Two a year are needed of the part by which a 45 kg museum model hangs from its two front ropes. From the body's axis, with up as 0°, it bolts flat to the neck joint with four M6 screws on 283 mm radius at ±8° and ±24°. It must clear a cone whose foot reaches 271 mm radius. The ropes' shackles, with 6 mm pins and 12 mm jaws, hang 298 mm up and 146 mm to each side. Each pulls 190 N, or 380 N at proof load, leaning 14.5° to the rear. A pod bracket of about 3 kg with its pod, propped at its far end, is screwed to the rear face by M6 screws 299 mm up at ±104 mm and 301 mm up at ±70 mm. A hoist needs its own pair of eyes beside the ropes'. Indoor use.

All the interfaces lie in one plane, so a flat plate does the job: 4 mm S235, laser-cut and painted. I choose steel because the ropes lean out of that plane, and at equal thickness steel bends a third as much as aluminium.

At proof load the sideways part is 380 × sin 14.5° = 95 N, acting 31 mm outside the outer screw and 40 mm above it, so 50 mm away. The plate is 64 mm wide at that screw, less a 6.6 mm hole. With the full 50 mm as lever on this width, the stress is 95 × 50 / 154 mm³, about 31 MPa. The rest of the pull, 380 × cos 14.5° = 368 N, bends the plate in its own plane and adds 368 × 31 / 2190 mm³, about 5 MPa. Together that is 36 MPa, against a yield of 235 MPa.

The inner edge is an arc of 273 mm radius, just clear of the cone's foot. The top edge is at 312 mm, which leaves 9.5 mm of steel above each 9 mm eye and lets the shackle swing. The hoist's eyes sit at ±128 mm, with 9 mm of metal between them and the ropes' eyes. The outer corners are rounded to 8 mm.

The model, in CadQuery:

```python
"""Yoke. Carries the front ropes and the pod bracket, here called the pedestal.
The origin is on the body's axis, in the plane of the rear face; X points up (the brief's 0°), Y to the side and Z to the front."""

import math
import cadquery as cq

BULKHEADS = {"rear": (0, 404, 15, 3), "middle": (271, 375, 15, 3), "fore": (670, 337, 15, 3), "neck": (826, 293, 20, 4)}
YOKE_SCREW_ANGLES = (-24, -8, 8, 24)
YOKE_T, YOKE_IN_R, YOKE_TOP, YOKE_HALF, YOKE_ARC, YOKE_EYE, YOKE_EYE_D = 4, 273, 312, 160, 28, (298, 146), 9
HOIST_EYE_Y = 128                                    # a spare eye, for the hoist
PEDESTAL_SCREWS = ((299, -104), (301, -70), (301, 70), (299, 104))
CLEAR = {2.9: 3.2, 3: 3.4, 4: 4.5, 5: 5.5, 6: 6.6, 8: 8.5}


def sin(a):
    return math.sin(math.radians(a))


def cos(a):
    return math.cos(math.radians(a))


def screw_circle(bulkhead):
    return BULKHEADS[bulkhead][1] - BULKHEADS[bulkhead][2] / 2


def neck_plate(outline, thickness):
    """A plate whose inner edge follows the foot of the neck cone."""
    corner = (YOKE_IN_R * cos(YOKE_ARC), YOKE_IN_R * sin(YOKE_ARC))
    r = screw_circle("neck")
    return (
        cq.Workplane("XY")
        .polyline([(corner[0], -corner[1]), *[(x, -y) for x, y in outline], *outline[::-1], corner])
        .threePointArc((YOKE_IN_R, 0), (corner[0], -corner[1]))
        .close()
        .extrude(thickness)
        .edges("|Z")
        .edges("not <X")
        .fillet(8)
        .faces(">Z")
        .workplane(origin=(0, 0, 0))
        .pushPoints([(r * cos(a), r * sin(a)) for a in YOKE_SCREW_ANGLES])
        .hole(CLEAR[6])
    )


yoke = (
    neck_plate([(YOKE_EYE[0] - 14, YOKE_HALF), (YOKE_TOP, YOKE_HALF)], YOKE_T)
    .faces(">Z")
    .workplane(origin=(0, 0, 0))
    .pushPoints([(YOKE_EYE[0], side * y) for side in (-1, 1) for y in (YOKE_EYE[1], HOIST_EYE_Y)])
    .hole(YOKE_EYE_D)
    .faces(">Z")
    .workplane(origin=(0, 0, 0))
    .pushPoints(PEDESTAL_SCREWS)
    .hole(CLEAR[6])
)

result = yoke
```
